- Closes a junction box on the back of a solar module. Silicone fills the box to 3 mm below its rim and keeps water out; the lid shields it from knocks.
- Datum: rim plane and box centre. The rim is 85.5 x 37.5 mm outside and 1.5 mm wide, with 3.7 mm corners. The outer walls widen downward by 1° a side.
- Each long wall has two lugs, 24 mm either side of centre and 5.2 mm wide. They reach 19.7 mm from the centreline. Their undersides lie flat, 8.3 mm below the rim; their tops slope back to the wall.
- Room: 10.8 mm above the rim and 16 mm below it. At one end, a cable clamp may reach 4.6 mm below the rim.
- It goes on last, straight down.
- Outdoors, -40 to 85 °C. A diode under the silicone may reach an estimated 147 °C.
- 1,500,000 a year.

The box already has lugs, so the lid can snap on without screws. Four tabs, 10 mm wide, hang 10.5 mm below the rim, each with a 6 x 3 mm window. The window's lower edge comes to rest 0.2 mm under the lug.

To pass a lug, a tab bends about 0.62 mm over 7 mm. At 1.4 mm thick that strains it by 1.5 x 1.4 x 0.62/7² = 2.7%, which suits unfilled polycarbonate better than a stiffer glass-filled plastic.

The 1.8 mm top rests on the rim. A skirt 1.5 mm deep laps the walls with 0.24 mm of play, which centres the lid, and ends well above the cable clamp.

At this volume it is injection-moulded, parted at the skirt's edge, with 1° of draft on the skirt and 0.6° on the tabs' broad faces. The windows lie across the mould's opening direction, so a slide on each long side forms two of them. The same slides shape the tabs' edges, which have no draft.

Polycarbonate softens near 145 °C. Silicone and 3 mm of air part the lid from the diode, but its temperature on a shaded day is to be tested.

CAD program (build123d, mm):

```python
"""Lid."""

from build123d import *

BOX_L = 86
BOX_W = 38
BOX_R = 4
DRAFT = 1
LID_T, SKIRT_T, SKIRT_H, TAB_X, TAB_W, TAB_L = 1.8, 1.4, 1.5, 24, 10, 10.5
CATCH_Z = 8.5
CATCH = (6, 3)
BASE = (Align.CENTER, Align.CENTER, Align.MIN)

with BuildPart() as lid:
    with BuildSketch(Plane.XY.offset(-SKIRT_H)):
        RectangleRounded(BOX_L + 2 * SKIRT_T, BOX_W + 2 * SKIRT_T, BOX_R + SKIRT_T)
    extrude(amount=SKIRT_H + LID_T, taper=DRAFT)
    fillet(lid.edges().group_by(Axis.Z)[-1], 1.2)
    with BuildSketch(Plane.XY.offset(-SKIRT_H)):  # the skirt laps the box's rim
        RectangleRounded(BOX_L, BOX_W, BOX_R)
    extrude(amount=SKIRT_H, taper=DRAFT, mode=Mode.SUBTRACT)
    with BuildSketch(Plane.YZ.offset(-TAB_X), Plane.YZ.offset(TAB_X)):
        with Locations((BOX_W / 2, 0)):
            Polygon((0, -SKIRT_H), (0.1, -TAB_L), (SKIRT_T - 0.1, -TAB_L), (SKIRT_T, -SKIRT_H), align=None)
        mirror(about=Plane.YZ)
    extrude(amount=TAB_W / 2, both=True)
    with Locations((0, 0, -CATCH_Z)), GridLocations(2 * TAB_X, 0, 2, 1):
        Box(CATCH[0], 2 * BOX_W, CATCH[1], align=BASE, mode=Mode.SUBTRACT)

result = lid.part
```
